- Lower housing of a benchtop slide stainer. It encloses mains parts and carries machine, reagents and waste: (11 + 1.3 + 1.25) kg × 9.81 = 133 N.
- Datum in mm: x rearward from the front, y left from the middle, z up from the bench.
- Chassis: flat underside at z 34; M4 threads at (70,−150), (230,±170), (290,0), (405,±180); slots 4 × 114 from x 68, at y −84.8 and 127.3.
- Supports: M8 feet in pressed inserts, 9 mm wide and 12 mm long, at (52,±188), 25 mm pad at (395,0), all from z 18.
- Upper shell: seam at z 105, 445 × 472 outside.
- Waste tank and drawer pull out forward, y −84 to 194.5, up to z 100. Each needs side guidance within 1 mm and finger room underneath.
- Rear: mains inlet, 52 × 48, at y −140, z 69. Air for a drying blower enters from below, under the mains parts.
- Wiped with 70% ethanol. 1,000 a year.

Mains inside and 1,000 a year lead to an injection moulding in flame-retardant PC-ABS V0, with walls of about 3 mm. The sides lean out 18 mm over 76 mm, which is ample draft. Only the front mouth and the 56 × 50 plug window need side slides.

The 133 N shouldn't bend the floor, so a 15 mm boss rises over each foot and the pad to the chassis at z 34. Six more bosses take the screws. They are bored 10 mm wide from below, which sinks the heads and leaves a 3 mm seat.

The mouth starts 0.3 mm clear of tank and drawer, and the floor is cut back to x 52 for fingers. Two ribs reach z 42 through the chassis slots and guide, 0.8 mm away, both sides of the tank and the drawer's right; the mouth guides its left. Twelve 4 × 36 slots under the mains bay admit air. A 3 mm high lip locates the shell. Over the mouth it stands on a strip only 4 mm high, 3 mm thick and 280 mm long, which by itself about 5 N at the middle would push in by 10 mm. So a 3 mm thick flange runs along the whole strip, 0.6 mm above tank and drawer. It ends at x 20, which is 8 to 16 mm inward, and brings the section to about 2,200 mm⁴. At 2,400 MPa the same push bends it by 5 × 280³ / (48 × 2,400 × 2,200) = 0.4 mm; with the give of the thin walls beside the mouth, which hardly clamp its ends, it moves about 1 mm. The mouth's slide forms the flange's underside. Ethanol round the screws is still to be tested.

The model, in CadQuery:

```python
"""Tub."""

import cadquery as cq
from math import radians, sqrt, tan

WALL, DRAFT = 3, 1
BOTTOM = 18
CREASE = 29
SEAM = 105
LAP = 3
FRONT_BOW, SIDE_BOW, WIDEST = 2300, 2800, 236
SEAM_PLAN, CREASE_PLAN = (0, 236, 445, 30, 14), (17, 218, 433, 26, 12)
TUB_LEVELS = [(BOTTOM, (28, 210, 425, 20, 9)), (26, (22, 215, 430, 23, 11)), (CREASE, CREASE_PLAN), (SEAM, SEAM_PLAN)]
FEET = [(52, -188), (52, 188)]
PAD = (395, 0)  # the third point that the machine stands on; a boss carries the chassis there
VENT_X, VENT_YS, VENT_W = (376, 412), [side * y for side in (-1, 1) for y in range(40, 120, 15)], 4  # the blower's intake, under the mains bay
TUB_SCREWS = [(70, -150), (230, -170), (230, 170), (290, 0), (405, -180), (405, 180)]
T, BASE = 2, 36  # sheet thickness and the top of the chassis
BACK_X = 420
CLEAR = {3: 3.4, 4: 4.5}
INLET_AT = (-140, 69)
INLET_CUT = (48, 28)
DRAWER_Y = (128, 194.5)
TANK_Y = (-84, 126.5)
FASCIA_TOP = 100
RIB_X, RIB_YS = (70, 180), (TANK_Y[0] - 0.8, (TANK_Y[1] + DRAWER_Y[0]) / 2)  # guide ribs
FLANGE_X = 20  # back edge of the flange that stiffens the strip over the mouth


def lean(height, angle=DRAFT):
    return height * tan(radians(angle))


def sag(offset, radius):
    return radius - sqrt(radius ** 2 - offset ** 2)


def rect(u, v, radius=0, inset=0):
    """A rectangle from u[0] to u[1] and from v[0] to v[1]."""
    s = (
        cq.Sketch()
        .push([(sum(u) / 2, sum(v) / 2)])
        .rect(abs(u[1] - u[0]) - 2 * inset, abs(v[1] - v[0]) - 2 * inset)
        .reset()
    )
    if radius:
        s = s.vertices().fillet(radius - inset).reset()
    return s


def block(plane, u, v, w, radius=0, taper=0):
    """A block that runs from w[0] to w[1] along the plane's normal and narrows by taper on its way."""
    start = rect(u, v, radius)
    end = rect(u, v, radius, lean(abs(w[1] - w[0]), taper))
    return (
        cq.Workplane(plane)
        .placeSketch(
            start.moved(cq.Location(cq.Vector(0, 0, w[0]))),
            end.moved(cq.Location(cq.Vector(0, 0, w[1]))),
        )
        .loft(ruled=True)
    )


def pegs(z, points, d, height, taper=0):
    """Round bosses that stand at height z and narrow by taper."""
    peg = (
        cq.Workplane("XZ")
        .polyline([(0, 0), (d / 2, 0), (d / 2 - lean(abs(height), taper), height), (0, height)])
        .close()
        .revolve(360, (0, 0, 0), (0, 1, 0))
        .val()
    )
    return (
        cq.Workplane("XY", origin=(0, 0, z))
        .pushPoints(points)
        .eachpoint(lambda loc: peg.moved(loc), True)
    )


def corners(sizes):
    """Front and rear corner of a plan, before they are rounded."""
    front, half, rear = sizes[:3]
    x = front
    for _ in range(6):
        y = half - sag(x - WIDEST, SIDE_BOW)
        x = front + sag(y, FRONT_BOW)
    return (x, y), (rear, half - sag(rear - WIDEST, SIDE_BOW))


def plan(sizes, inset=0):
    """The housing from above: bowed front and sides, a straight back."""
    front, half, rear, front_r, rear_r = sizes[0] + inset, *(v - inset for v in sizes[1:])
    (x0, y0), (x1, y1) = corners((front, half, rear))
    return (
        cq.Sketch()
        .arc((x0, y0), (front, 0), (x0, -y0))
        .arc((x0, -y0), (WIDEST, -half), (x1, -y1))
        .segment((x1, -y1), (x1, y1))
        .arc((x1, y1), (WIDEST, half), (x0, y0))
        .assemble()
        .reset()
        .vertices("<X")
        .fillet(front_r)
        .reset()
        .vertices(">X")
        .fillet(rear_r)
        .reset()
    )


def walls(levels):
    """A ruled body through (z, plan, inset)."""
    sections = [plan(sizes, inset).moved(cq.Location(cq.Vector(0, 0, z))) for z, sizes, inset in levels]
    return cq.Workplane("XY").placeSketch(*sections).loft(ruled=True)


def tub_outside():
    body = (
        walls([(z, sizes, 0) for z, sizes in TUB_LEVELS])
        .union(walls([(SEAM, SEAM_PLAN, WALL / 2 + 0.15), (SEAM + LAP, SEAM_PLAN, WALL / 2 + 0.25)]))
        .cut(pegs(BASE - T - WALL, TUB_SCREWS + [PAD], 10, -15, -2))
        .cut(pegs(BASE - T - WALL, TUB_SCREWS, CLEAR[4], 5))
        .cut(pegs(BOTTOM, FEET, 9, 18))
        # room for the fingers that pull tank and drawer
        .cut(block("XY", (0, 52), (TANK_Y[0] + 4, FEET[1][1] - 14), (CREASE, BOTTOM - 1), 4, -2))
    )
    for y in VENT_YS:
        body = body.cut(block("XY", VENT_X, (y - VENT_W / 2, y + VENT_W / 2), (BOTTOM, BOTTOM + WALL + 1), 1.5, 3))
    return body


def tub_room():
    room = walls([(BOTTOM + WALL, TUB_LEVELS[0][1], 1.5), (CREASE - 1, TUB_LEVELS[1][1], 2.5), (CREASE + 2, CREASE_PLAN, WALL - 0.3),
                  (SEAM - 2, SEAM_PLAN, WALL + 0.4), (SEAM + LAP + 2, SEAM_PLAN, WALL + 0.2)])
    room = room.cut(pegs(BASE - T, TUB_SCREWS + FEET + [PAD], 15, -14, -2))
    for y in RIB_YS:
        room = room.cut(block("XY", RIB_X, (y - 1, y + 1), (BASE + 6, BOTTOM), taper=-0.6))
    # the flange over the mouth, which trims its underside
    return room.cut(block("XY", (0, FLANGE_X), (TANK_Y[0] - 0.3, DRAWER_Y[1] + 0.3), (SEAM - 1, FASCIA_TOP), taper=-DRAFT))


def tub_windows():
    """The mouth for tank and drawer, and the window for the mains plug."""
    mouth = block(
        "YZ",
        (TANK_Y[0] - 0.3, DRAWER_Y[1] + 0.3),
        (BOTTOM - 2, FASCIA_TOP + 0.3),
        (36, 36 - 90),
        taper=-DRAFT,
    )
    (y, z), width, height = INLET_AT, INLET_CUT[0] + 8, INLET_CUT[1] + 22
    window = block(
        "YZ",
        (y - width / 2, y + width / 2),
        (z - height / 2, z + height / 2),
        (BACK_X + 6, BACK_X + 6 + 70),
        4,
        -DRAFT,
    )
    return mouth, window


mouth, window = tub_windows()
result = tub_outside().cut(tub_room()).cut(mouth).cut(window)
```
